Front half of a toy robot's left shoulder armour. Datum: the swing axis at the armour's inner face, in the seam; sizes are (outward, up).

- A 5.6 mm shaft enters along the axis. Its 9 × 9 × 1.8 mm head lies inside, from 1.65 mm out, and must turn with the armour. A 12 mm rubber washer presses on the inner face with 28 N and drives the armour by friction; it slips at 0.1 N m.
- The upper arm lifts sideways about (13, 1.5). Its barrel has a 9.2 mm radius, is 15.6 mm wide and has a bore of about 5 mm. Its neck is 12.4 mm thick. Between them is a round lobe of 7.3 mm radius, 14.8 mm wide, centred 7 mm down the arm from the pivot. It lifts from 12° to 90° from hanging and must stop there.
- The back half has 3 mm pegs at (3, 9.4) and (3.4, −7.4), a face 8 mm behind the seam at the pivot, and a ring that pushes the arm forward.

A child may pull the arm with 90 N. We build 100,000 a year.

The armour has to be pivot, stop and cover at once. A moulded ABS shell, 1.6 mm thick, does all three.

The pivot is a journal that grows from the front wall through the arm's barrel. It is 4.6 mm thick at its tip, with a 1.8 mm pilot for a screw from behind. The tip ends 8 mm behind the seam, 0.2 mm beyond the barrel, so the screw clamps the two shells and leaves the arm free. A 90 N pull is spread over the barrel's 15.6 mm, but the journal stands free for 21.4 mm, from its tip to the front wall. The tip takes 90 × 13.4 / 21.4 = 56.4 N. The bending is greatest 10 mm from the tip: 56.4 × (0.2 + 9.77 / 2) = 287 N mm, or 27 MPa where the journal is 4.8 mm thick. ABS yields at about 40 MPa, so it holds.

A round cheek, 10.8 mm across, takes the push of the friction ring. The ends of the arm's slot stop it at 12° and 90°. A rib 0.15 mm above the shaft's square head keeps it from turning in the shell. Two sockets take the pegs. The crest and creases outside are styling.

The model, in CadQuery:

```python
"""Left shoulder front."""

import math
import cadquery as cq

WALL = 1.6
BOSS_DRAFT, SHELL_DRAFT = 0.6, 2.0  # degrees
PLAY = 0.2
LEAD = 0.3
PILOT_D, PILOT_L, BOSS_D = 1.8, 14, 4.6
PEG_D, SOCKET_D = 3, 5.4
SHOULDER_ROWS = [(-2, -23, 2, 11.8, 14.2, .72, .76), (6, -17.8, 2, 13.4, 13.8, .68, .76), (25.5, -12.4, 1.5, 14, 12.8, .7, .8)]
LIFT, SHOULDER_R, SHOULDER_DEPTH, RING_D, DOME_D = (13, 1.5), 12.5, 15, 18, 12.4
SHOULDER_CREASES = [[(1.2, 9), (7.6, 10), (7.6, 11), (1.2, 10.4)], [(1.2, 5.4), (3.6, 6.4), (3.6, 7.4), (1.2, 6.8)], [(1.4, -5), (8.4, -10.4), (8.4, -11.4), (1.4, -17.6)]]
SHOULDER_CREST, CREST_HALF = [(0.4, 9), (0.4, 12.6), (9, 15.4), (13, 13.4), (13, 9)], 6
SHOULDER_PEGS = [(3, 9.4), (3.4, -7.4)]
LIFT_RANGE = (12, 90)
BALL_HALF = 7.8
LOBE_R = 7.3
ARM_NECK_D = 12.4
LIFT_SEAT = BALL_HALF + PLAY
SHAFT_D = 5.6
SHAFT_HEAD = 9


def slope(degrees):
    return math.tan(math.radians(degrees))


def around(radius, degrees, about=(0, 0)):
    return about[0] + radius * math.cos(math.radians(degrees)), about[1] + radius * math.sin(math.radians(degrees))


def evened(rows, count):
    """Rows at even steps, on curves through the given ones that never overshoot them."""
    steps = [math.hypot(b[0] - a[0], max(abs(b[i] - a[i]) for i in (1, 3, 4))) for a, b in zip(rows, rows[1:])]
    rates = [[(v - u) / h for u, v in zip(a, b)] for a, b, h in zip(rows, rows[1:], steps)]
    leans = [rates[0], *([2 * p * q / (p + q) if p * q > 0 else 0 for p, q in zip(a, b)] for a, b in zip(rates, rates[1:])), rates[-1]]
    out = []
    for i in range(count):
        s, k = i * sum(steps) / (count - 1), 0
        while k < len(steps) - 1 and s > steps[k]:
            s, k = s - steps[k], k + 1
        t, h = s / steps[k], steps[k]
        out.append([(1 + 2 * t) * (1 - t) ** 2 * a + t * (1 - t) ** 2 * h * p + t * t * (3 - 2 * t) * b + t * t * (t - 1) * h * q
                    for a, b, p, q in zip(rows[k], rows[k + 1], leans[k], leans[k + 1])])
    return out


def neighbours(rows):
    return [(rows[max(k - 1, 0)], row, rows[min(k + 1, len(rows) - 1)]) for k, row in enumerate(rows)]


def closed_end(row, length, fullness):
    """Rows that round an end off over length: fullness 1 is a dome, 0.4 nearly a barrel."""
    s, low, crest, high, depth, *rest = row
    return [[s + length * (1 - math.sqrt(1 - f * f)), crest + (low - crest) * f, crest, crest + (high - crest) * f, depth * f ** fullness, *rest]
            for f in (0.1, 0.25, 0.4, 0.55, 0.7, 0.82, 0.92, 0.98, 1)]


def half_section(row, base, lean):
    """Half a cross-section, from seam to seam: two fair quarters."""
    s, low, crest, high, depth, k_low, k_high = row
    quarters = []
    for foot, k in ((low, k_low), (high, k_high)):
        rise = k * (depth - base)
        tilt = math.copysign(min(lean * rise, 0.4 * abs(crest - foot)), crest - foot)
        quarters.append([cq.Vector(s, foot, base), cq.Vector(s, foot + tilt, base + rise),
                         cq.Vector(s, crest + k * (foot + tilt - crest), depth), cq.Vector(s, crest, depth)])
    return cq.Wire.assembleEdges([
        cq.Edge.makeBezier(quarters[0]),
        cq.Edge.makeBezier(quarters[1][::-1]),
        cq.Edge.makeLine(cq.Vector(s, high, base), cq.Vector(s, low, base)),
    ])


def hull(rows, inset, end, count):
    """Half of a sculpted body, lofted through rows (station, low edge, crest, high edge, depth, fullness low, fullness high).
    Fullness 0.55 is an ellipse and 1 nearly square. With an inset it is the room inside."""
    grown = lambda a, b, i: inset * min(math.hypot(1, (b[i] - a[i]) / (b[0] - a[0])), 2)
    rows = [[r[0], r[1] + grown(a, b, 1), r[2], r[3] - grown(a, b, 3), r[4] - grown(a, b, 4), r[5], r[6]] for a, r, b in neighbours(rows)]
    rows[0][0] += inset
    rows[-1][0] -= inset
    rows = rows[:-1] + closed_end(rows[-1], inset - end[0], end[1])[::-1]
    steep = lambda a, b: min(math.hypot(1, max(abs(b[1] - a[1]), abs(b[3] - a[3])) / (b[0] - a[0])), 4)
    sections = [half_section(r, -past(inset), slope(SHELL_DRAFT) * steep(a, b)) for a, r, b in neighbours(evened(rows, count))]
    return cq.Workplane(obj=cq.Solid.makeLoft(sections))


def past(inset):
    """A room reaches a little past the seam, so that it opens the shell."""
    return max(inset, 0) / 4


def shrunk(points, by):
    """An outline with each side moved inward."""
    turn = math.copysign(1, sum(a[0] * b[1] - b[0] * a[1] for a, b in zip(points, [*points[1:], points[0]])))
    out = []
    for before, here, after in zip([points[-1], *points[:-1]], points, [*points[1:], points[0]]):
        u = (cq.Vector(*here) - cq.Vector(*before)).normalized()
        v = (cq.Vector(*after) - cq.Vector(*here)).normalized()
        move = turn * by / (1 + u.dot(v))
        out.append((here[0] - (u.y + v.y) * move, here[1] + (u.x + v.x) * move))
    return out


def prism(points, z0, z1, draft, inset=0.0):
    """An outline at z0 drawn to z1, narrowing by the draft (widening if it is negative)."""
    narrowing = abs(z1 - z0) * slope(draft)
    wires = [cq.Wire.makePolygon([cq.Vector(x, y, z) for x, y in shrunk(points, by)], close=True)
             for z, by in ((z0, inset), (z1, inset + narrowing))]
    return cq.Workplane(obj=cq.Solid.makeLoft(wires, True))


def rectangle(x0, y0, x1, y1):
    return [(x0, y0), (x1, y0), (x1, y1), (x0, y1)]


def turned(profile, at=(0, 0)):
    """A solid of revolution about Z from its (radius, height) outline; a third number rounds a corner."""
    outline = cq.Workplane("XZ").moveTo(*profile[0])
    for before, here, after in zip(profile, profile[1:], [*profile[2:], profile[0]]):
        if len(here) == 2:
            outline = outline.lineTo(*here)
            continue
        corner = cq.Vector(*here[:2])
        u, v = (cq.Vector(*before[:2]) - corner).normalized(), (cq.Vector(*after[:2]) - corner).normalized()
        half = math.acos(u.dot(v)) / 2
        a, b = corner + u * (here[2] / math.tan(half)), corner + v * (here[2] / math.tan(half))
        middle = corner + (u + v).normalized() * (here[2] / math.sin(half) - here[2])
        outline = outline.lineTo(a.x, a.y).threePointArc((middle.x, middle.y), (b.x, b.y))
    return outline.close().revolve(360, (0, 0, 0), (0, 1, 0)).rotate((0, 0, 0), (0, 0, 1), 17).translate((*at, 0))


def post(at, d, z0, z1, draft=BOSS_DRAFT):
    """A round post of diameter d at z0 that narrows toward z1 (a widening pin, if the draft is negative)."""
    return turned([(0, z0), (d / 2, z0), (d / 2 - abs(z1 - z0) * slope(draft), z1), (0, z1)], at)


def dome(at, d, z0, rise, skirt=0.5):
    """A round cap with a crowned top."""
    r = d / 2
    return (
        cq.Workplane("XZ")
        .moveTo(r, z0)
        .threePointArc((r / 2, z0 + crown_height(r, rise, r / 2)), (0, z0 + rise))
        .lineTo(0, z0 - skirt)
        .lineTo(r + skirt * slope(5), z0 - skirt)
        .close()
        .revolve(360, (0, 0, 0), (0, 1, 0))
        .translate((*at, 0))
    )


def crown_height(r, rise, at):
    radius = (r * r + rise * rise) / (2 * rise)
    return math.sqrt(radius * radius - at * at) - radius + rise


def fan(about, first, last, half_width, reach):
    """What a bar of that half width sweeps as it turns about a pivot from the first angle to the last."""
    angles = [first + (last - first) * k / 3 for k in range(4)]
    heel = around(half_width / math.cos(math.radians(last - first) / 2), (first + last) / 2 + 180, about)
    corner = lambda a, out, way: around(out, a, around(half_width, a + 90 * way, about))
    return [corner(first, 0, -1), corner(first, reach, -1), *(around(1.2 * reach, a, about) for a in angles[1:3]), corner(last, reach, 1), corner(last, 0, 1), heel]


def shoulder_form(inset=0.0):
    top = SHOULDER_DEPTH - inset
    boss = turned([(0, 1), (SHOULDER_R - 0.8 - inset, 1), (SHOULDER_R - 1.1 - inset, 12.2 - inset / 2, 6 - inset), (RING_D / 2 - inset / 2, top, 2 - inset), (0, top)], LIFT)
    body = hull(SHOULDER_ROWS, inset, end=(SHOULDER_R, 0.4), count=16)
    return body.union(boss).intersect(prism(rectangle(0, -40, 40, 40), -past(inset), 20, BOSS_DRAFT, inset))


def within(form, features):
    """Bosses and ribs, trimmed where they reach the middle of the wall."""
    return [cq.Workplane(obj=max(feature.intersect(form).solids().vals(), key=lambda s: s.Volume())) for feature in features]


def journal(at, root, tip):
    """A boss on which a limb turns, screwed to the other cheek."""
    r = BOSS_D / 2
    return turned([(0, tip), (r - LEAD, tip), (r, tip + LEAD), (r + (root - tip) * slope(0.5), root), (0, root)], at)


def shoulder_notches():
    """The slot that the upper arm lifts in, whose ends stop the neck and the lobe; and the half hole of the shaft."""
    low, high = (angle - 90 for angle in LIFT_RANGE)
    slots = [fan(LIFT, low, high - 10, ARM_NECK_D / 2 + 0.03, 20), fan(LIFT, low + 20, high, LOBE_R - 0.05, 20)]
    shaft = cq.Workplane("YZ", origin=(-1, 0, 0)).circle((SHAFT_D + 0.05) / 2).extrude(WALL + 1.5)
    return [*(prism(slot, 0, BALL_HALF + 0.4, 0.5) for slot in slots), shaft]


def make_left_shoulder_front():
    """An O-ring on the back half presses the upper arm against the cheek of the front half."""
    cheek = turned([(3.6, BALL_HALF), (5.4, BALL_HALF), (5.6, SHOULDER_DEPTH - 1), (3.4, SHOULDER_DEPTH - 1)], LIFT)
    dish = turned([(0, SHOULDER_DEPTH - 0.6), (DOME_D / 2 + 0.5, SHOULDER_DEPTH - 0.6), (DOME_D / 2 + 1.1, SHOULDER_DEPTH + 0.1), (0, SHOULDER_DEPTH + 0.1)], LIFT)
    proud = hull(SHOULDER_ROWS, -0.5, end=(SHOULDER_R, 0.4), count=16)

    part = prism(SHOULDER_CREST, 0, CREST_HALF, 8).union(shoulder_form())
    for crease in SHOULDER_CREASES:
        part = part.union(proud.intersect(cq.Workplane("XY", origin=(0, 0, 3)).polyline(crease).close().extrude(15)))

    part = part.cut(shoulder_form(WALL)).cut(dish)
    for notch in shoulder_notches():
        part = part.cut(notch)

    sockets = [post(at, SOCKET_D, 0, 20, -0.5) for at in SHOULDER_PEGS]
    rib = prism(rectangle(1, SHAFT_HEAD / 2 + 0.15, 3.4, 8), 0, 34, -0.5)
    for feature in within(shoulder_form(WALL / 2), [*sockets, rib]):
        part = part.union(feature)

    part = (
        part.union(cheek)
        .union(journal(LIFT, SHOULDER_DEPTH - 1, -LIFT_SEAT))
        .union(dome(LIFT, DOME_D, SHOULDER_DEPTH - 0.5, 1.3))
        .cut(post(LIFT, PILOT_D, -LIFT_SEAT - 0.1, PILOT_L - LIFT_SEAT))
    )
    for at in SHOULDER_PEGS:
        part = part.cut(post(at, PEG_D, -1, 9))
    return part


result = make_left_shoulder_front()
```
